A pressure calibrator trims its gas volume with a plunger, moved 40 mm along a barrel by a handwheel. This part turns the wheel's rotation into that stroke. Positions run along its axis from the inner bush's thrust face, positive toward the operator.

- Bushes: 12 mm bore, at 0 to 12 mm and 71 to 83 mm. Their 24 mm flanges face outward, at 0 and 83.
- Handwheel hub: 12 mm bore from 83.1 to 102.1 mm. A 5.5 mm dog at 89.1 mm reaches in to 5 mm from the axis.
- Nut: M16 x 2, 20 mm long. Its near face travels from -5 to -45 mm and must be stopped at -5.
- Behind the nut is a 17 mm bore, ending at -66 mm when the nut is at -5.
- Clockwise must drive the nut away from the operator.
- Gas pushes outward with 490 N in use and 590 N at the relief setting. Vacuum pulls inward with 190 N.
- The setting must hold unattended.
- Dry room, 18 to 22 °C; 200 a year.

The screw must push 490 N by hand, stay where it is left and stop the nut at one end. It is turned from 303 stainless, which needs no coating on its running surfaces.

The thread is left-hand, so clockwise sends the nut inward. It is 60 mm long: 20 mm of nut plus 40 mm of stroke. At 2 mm pitch its helix is about 2.5°, well under the 8.5° friction angle at a coefficient of 0.15, so gas cannot drive it back.

A collar 24 mm across and 5 mm thick covers the inner bush's flange. It spreads 590 N over 339 mm², or 1.7 MPa, and its other face stops the nut. A 4 mm relief beside it lets the thread finish cleanly and still leaves 16 mm of nut engaged.

The shaft is 11.96 mm, for 0.04 mm of play in the bushes. Its flat lies 5 mm from the axis and is 7 mm long. Closed ends let the hub's dog hold the shaft against the vacuum pull as well as turn it.

The model, in FreeCAD:

```python
"""Lead screw. z points toward the operator; the inner bush's thrust face is at z = -9, so z is the brief's position less 9 mm."""

import math
import FreeCAD as App
import Part
from FreeCAD import Vector

BREAK = 0.5  # edge chamfer
RUN = 0.04
NOSE_BACK = -6
NOSE_FRONT = 71
SHAFT_D = 12
BUSH_FLANGE = 3
SHAFT_END, SHAFT_FLAT, SHAFT_FLAT_W = 92, 5, 7
LEAD = (16, 2, -14, -74)  # d, pitch, start, end; left-handed
HUB_Z = NOSE_FRONT + BUSH_FLANGE + 0.1
HUB_SET = 6


def past(thread, pitches):
    """The z that lies so many pitches beyond a thread's end."""
    d, pitch, start, end = thread
    return end + pitches * math.copysign(pitch, end - start)


def turned(z, *steps):
    """Stacks, from z on, cylinders (diameter, to z) and cones (diameter, diameter, to z)."""
    pieces = []
    for *d, to in steps:
        base, axis = Vector(0, 0, z), Vector(0, 0, to - z)
        if len(d) == 1:
            pieces.append(Part.makeCylinder(d[0] / 2, abs(to - z), base, axis))
        else:
            pieces.append(Part.makeCone(d[0] / 2, d[1] / 2, abs(to - z), base, axis))
        z = to
    return pieces[0].multiFuse(pieces[1:]).removeSplitter()


def stud(thread):
    """A male thread with a relief of two pitches at its shoulder and a chamfered tip."""
    d, pitch, start, end = thread
    root, relief = d - 1.5 * pitch, start + past(thread, 2) - end
    return turned(start, (root, relief), (d, past(thread, -0.75)), (d, root, end))


shaft_d = SHAFT_D - RUN
screw = turned(
    LEAD[2],
    (24, NOSE_BACK - BUSH_FLANGE),
    (shaft_d, SHAFT_END - BREAK),
    (shaft_d, shaft_d - 2 * BREAK, SHAFT_END),
)
screw = screw.fuse(stud(LEAD)).removeSplitter()
flat = Part.makeBox(
    SHAFT_D, SHAFT_D, SHAFT_FLAT_W,
    Vector(-SHAFT_FLAT - SHAFT_D, -SHAFT_D / 2, HUB_Z + HUB_SET - SHAFT_FLAT_W / 2),
)

result = screw.cut(flat)
Part.show(result)
```
